The main crank of an orbital shaker turns at 1,200 rpm in two ball bearings, but the chassis that carries it is only 10 mm thick. This housing holds both bearings. Heights are in mm from the chassis' top face, up positive.
- Bearings: two 608, 22 x 7, the upper one flush at 0, with an 8 mm spacer between them.
- Chassis: 28 mm bore; three M4 threads at radius 19, open to the underside at -10.
- Three idler cranks at radius 45 share the load, so the crank's centre must settle to theirs at assembly.
- Crank load: 34 N outward at +16 (1.45 kg x 23.7 N/kg) and 26 N the opposite way at +6.
- Room: a counterweight sweeps past at +2. A pulley hub, 22 across, ends at -25, and its 11 mm neck runs up to the lower bearing. Idler bores begin at radius 34, or 35.5 at the chassis' underside.
- Make 600 a year.

Distance between the bearings is what this part provides. With the 8 mm spacer their middles are 15 mm apart, and, belt pull aside, the upper one carries (34 x 34.5 - 26 x 24.5) / 15 = 36 N. Side by side they would be 7 mm apart, and it would carry 67 N.

The seat is 22 mm deep, for two bearings and the spacer. A 2 mm lip with a 19 mm bore holds the lower outer ring and clears the pulley's neck. The body ends at -24 mm, 1 mm above the pulley's hub.

It is turned from aluminium bar. Seat and spigot are both reached from the top, so one clamping makes them concentric. The spigot is 27.97 mm for the 28 mm bore. The seat is 22.03 mm, so the rings can settle before their bonding compound sets.

A 48 mm flange, 5 mm thick, bears on the chassis from below. It is wide enough for 7 mm screw heads at 19 mm radius.

The model, in OpenSCAD:

```openscad
// Bearing housing.

$fn = 96;
eps = 0.01;

CLEAR_M4 = 4.5;  // clearance hole

BEARING_D = 22;  // 608
BEARING_W = 7;
BEARING_LIP = 19;
BEARING_SEAT = BEARING_D + 0.03;
PLATE_T = 10;
HOUSING_D = 28;
HOUSING_L = 24;
FLANGE_D = 48;
FLANGE_T = 5;
HOUSING_SCREWS_R = 19;
HOUSING_SCREWS = [60, 180, 300];  // angles
HOUSING_SPIGOT = HOUSING_D - 0.03;
SPACER_L = 8;
MAIN_SEAT_L = 2 * BEARING_W + SPACER_L;

module housing() {
    difference() {
        union() {
            translate([0, 0, -HOUSING_L])
                cylinder(d = HOUSING_SPIGOT, h = HOUSING_L);
            translate([0, 0, -PLATE_T - FLANGE_T])
                cylinder(d = FLANGE_D, h = FLANGE_T);
        }

        translate([0, 0, -HOUSING_L - eps])
            cylinder(d = BEARING_LIP, h = HOUSING_L + 2 * eps);
        translate([0, 0, -MAIN_SEAT_L])
            cylinder(d = BEARING_SEAT, h = MAIN_SEAT_L + eps);

        for (a = HOUSING_SCREWS)
            rotate([0, 0, a])
                translate([HOUSING_SCREWS_R, 0, -PLATE_T - FLANGE_T - eps])
                    cylinder(d = CLEAR_M4, h = FLANGE_T + 2 * eps);
    }
}

housing();
```
